800 a year, four per robot: supports for the lid over a mist unit. They stand on a 12 mm plastic plate and carry a 4 mm plastic lid whose underside is exactly 165 mm above that plate. This height also sets the squeeze of a sponge gasket between lid and hood, so it must hold to a few tenths.

Each stands in a corner of the hood's opening. The opening measures 276 × 224 mm with 12 mm corners, and the supports' centres are at ±130 and ±104 mm from its middle. The hood is lowered over them and must not catch. Both plates have countersunk holes for M4 screws on those centres.

Assume a hand leaning on one corner with 200 N, and a 100 N sideways knock on the lid shared by all four. The air around them is damp and carries some disinfectant.

The hood's corner allows little: its 12 mm round leaves about 6.3 mm from the post's centre to the edge. A 10 mm rod clears it by 1.3 mm; 12 mm would leave only 0.3 mm.

Strength is no problem at that size. Leaning gives 200 N over 66 mm² at the thread, or 3 MPa. A quarter of the sideways knock, 25 N at 165 mm, gives 43 MPa even if the post stood free at the top.

Facing both ends of 6061-T6 bar sets the 165 mm length directly, and with it the gasket's squeeze. Each end has a blind M4 thread 12 mm deep and a 0.5 mm chamfer. Blind threads keep liquid from running through the post. Anodising protects it in the damp air. The post is the same at both ends, so it cannot go in upside down.

The model, in CadQuery:

```python
"""Lid post."""

import cadquery as cq

HOOD_TOP = 847
TAPPED = {4: (3.3, 12, 15), 5: (4.2, 13, 16), 6: (5, 16, 20)}  # blind threads: core, depth of thread, depth of core
TANK_PLATE_Z, TANK_PLATE_T = 672, 12
WET_DECK = TANK_PLATE_Z + TANK_PLATE_T
GASKET_FITTED = 2
LID_Z = HOOD_TOP + GASKET_FITTED
LID_POST_D = 10

d = 4
core, thread, deep = TAPPED[d]

rod = (
    cq.Workplane("XY")
    .circle(LID_POST_D / 2)
    .extrude(LID_Z - WET_DECK)
    .faces("<Z or >Z")
    .chamfer(0.5)
)

for end in ("<Z", ">Z"):
    rod = rod.faces(end).workplane().hole(d, thread)
    rod = rod.faces(end).workplane().hole(core, deep)

result = rod
```
